- Carries the small circuit board whose optical sensor finds a rotary table's home position.
- Datum: the base's vertical side face (x = 0), the table's centre line (y = 0) and the stage's underside (z = 0).
- Base: two M2.5 threads at y ±4, z = 17.3. The face is free from z = 13.5, where a floor piece ends, up to z = 22, where a notch begins.
- Board: underside at z = 26.6 on 1 mm spacers, with two M2 screws at x = 7.5, y ±7.5 and nuts beneath.
- The blade that it senses moves along y at 40.5 mm radius. Home must be adjustable by at least ±1°.
- Two hexagonal pillars, 4 mm across flats, stand at x = 15.
- The drive's flanges stand beside the bracket, from x = 0.5 to 16.5 and z = 2 to 42; their near edge is at y = 13.
- Load: a small plug pushed on by hand. Dry, indoors.
- 300 a year.

Home is set by shifting the sensor along the blade's path, so the adjustment belongs in this bracket. Its two slots let it slide 1 mm each way, and 1 mm at 40.5 mm radius is 1.4°.

One right-angle bend in 1.2 mm DC01 steel makes the whole piece. It is cut by laser, bent at an inner radius equal to its thickness, and zinc-plated. It stays stiff when the plug is pushed on, and the slots cost nothing extra in the cutting.

The shelf's top is at z = 25.6, which puts the board at its height on the spacers. The shelf is 11.5 mm deep, so it ends more than 1 mm before the pillars. The leg is 11.6 mm long and ends at z = 14, half a millimetre above the floor piece. A width of 23 mm leaves metal outside the board's two holes, and with the bracket slid 1 mm toward the drive's flanges it still clears them by 0.5 mm.

CAD program (FreeCAD, mm):

```python
"""Sensor bracket. From the outer corner of its bend, at the base's face."""

import math
import FreeCAD as App
import Part
from FreeCAD import Vector

CLEAR = {2: 2.4, 2.5: 2.9, 3: 3.4, 4: 4.5}  # clearance holes
BASE_HALF = 45
FLAG_R = 40.5
BRACKET_T, BRACKET_W, BRACKET_SHELF, BRACKET_LEG, BRACKET_TOP = 1.21, 23, 11.5, 11.6, 25.6
BRACKET_FIXING = [(BASE_HALF, y, 17.3) for y in (-4, 4)]
BRACKET_PLAY = 2  # slots, to set home with a hexagon key while the cover is off
BOARD_HOLES = [(12, y, 0) for y in (-7.5, 7.5)]


def moved(points, dx=0, dy=0, dz=0):
    return [(x + dx, y + dy, z + dz) for x, y, z in points]


def bore(d, depth, at):
    return Part.makeCylinder(d / 2, depth, Vector(*at), Vector(0, 0, -1))


def face(curves):
    return Part.Face(Part.Wire([c.toShape() for c in curves]))


def bent_section(along, across, t):
    """Sheet bent square at an inner radius of its thickness; the outer corner is the origin, the legs are signed."""
    u, v = math.copysign(t, along), math.copysign(t, across)
    outer = 2 - 2 * math.sqrt(0.5)  # middles of the bend's arcs, in thicknesses
    inner = 2 - math.sqrt(0.5)
    return face([
        Part.LineSegment(Vector(along, 0, 0), Vector(2 * u, 0, 0)),
        Part.Arc(Vector(2 * u, 0, 0), Vector(outer * u, 0, outer * v), Vector(0, 0, 2 * v)),
        Part.LineSegment(Vector(0, 0, 2 * v), Vector(0, 0, across)),
        Part.LineSegment(Vector(0, 0, across), Vector(u, 0, across)),
        Part.LineSegment(Vector(u, 0, across), Vector(u, 0, 2 * v)),
        Part.Arc(Vector(u, 0, 2 * v), Vector(inner * u, 0, inner * v), Vector(2 * u, 0, v)),
        Part.LineSegment(Vector(2 * u, 0, v), Vector(along, 0, v)),
        Part.LineSegment(Vector(along, 0, v), Vector(along, 0, 0)),
    ])


def slot(y, z, play, d, depth):
    """Slot along Y, cut from the YZ plane towards +X."""
    a, b, r = y - play / 2, y + play / 2, d / 2
    return face([
        Part.LineSegment(Vector(0, a, z - r), Vector(0, b, z - r)),
        Part.Arc(Vector(0, b, z - r), Vector(0, b + r, z), Vector(0, b, z + r)),
        Part.LineSegment(Vector(0, b, z + r), Vector(0, a, z + r)),
        Part.Arc(Vector(0, a, z + r), Vector(0, a - r, z), Vector(0, a, z - r)),
    ]).extrude(Vector(depth, 0, 0))


section = bent_section(BRACKET_SHELF, -BRACKET_LEG, BRACKET_T)
bracket = section.translated(Vector(0, -BRACKET_W / 2, 0)).extrude(Vector(0, BRACKET_W, 0))
for _, y, z in BRACKET_FIXING:
    bracket = bracket.cut(slot(y, z - BRACKET_TOP, BRACKET_PLAY, CLEAR[2.5], BRACKET_T))
for at in moved(BOARD_HOLES, FLAG_R - BASE_HALF):
    bracket = bracket.cut(bore(CLEAR[2], BRACKET_T, at))

result = bracket
Part.show(result)
```
